The skins of our drone's wing are 0.8 mm polycarbonate and buckle in compression unless something holds them between the ribs. Design the strip that does this. One kind should serve the centre wing and both outer panels: 11 per aircraft, 330 a year.

The worst place is the middle of the wing. There the ribs stand at most 126 mm apart, the skin is pressed with 3 MPa along the span, and each strip supports up to 50 mm of its width. The strip is bonded to the skin's inner face, which is straight along the span, and crosses the ribs in notches cut to suit. No notch may be deeper than 8 mm, or the outer ribs get too weak.

In an outer panel the strip has to start within 15 mm of the root and pass the last rib, whose middle is 972 mm from the root; the skin bends away at 984 mm. Damp salt air gets in.

Each strip must steady 3 MPa x 0.8 mm x 50 mm = 120 N of skin load. Bonded to the skin, it is also shortened with it. With plywood of about 7,000 MPa on polycarbonate of about 2,300 MPa, its 18 mm² take 3 x 7,000 / 2,300 x 18 = 164 N more, so that strip and skin carry 284 N together.

Stiffness square to the skin counts, so the strip stands on edge: 3 mm thick and 6 mm high, with I = 3 x 6³ / 12 = 54 mm⁴. Alone it would buckle between ribs 126 mm apart at π² x 7,000 x 54 / 126² = 235 N, which is too little, so it relies on its bond to the skin. With the bond line of 0.1 mm their middles lie 3.5 mm apart, and their stiffnesses along the span are 7,000 x 18 = 126,000 N and 2,300 x 40 = 92,000 N. Together they resist bending with 7,000 x 54 + 3.5² x 126,000 x 92,000 / 218,000 = 1,029,000 N mm², and buckle at π² x 1,029,000 / 126² = 640 N, over twice the load. A height of 4 mm would give only 240 N against a load of 230 N, which leaves hardly any margin.

The 6 mm also stay under the notch limit of 8 mm.

The length is 970 mm. Started 12 mm from the root, it ends at 982 mm, past the last rib and short of the bend. It is a plain rectangle without holes or handed ends, so any strip fits any place.

Laser-cut sheet gives many strips side by side with little waste. Varnish seals them against the salt air.

The model, in CadQuery:

```python
"""Stringer. It lies along x, with the origin at the middle of its length; its edge at z = 0 is bonded to the skin."""

import cadquery as cq

PLY = 3
CAP_LENGTH = 970
STRINGER_H = 6

result = cq.Workplane("XY").box(CAP_LENGTH, PLY, STRINGER_H).translate((0, 0, -STRINGER_H / 2))
```
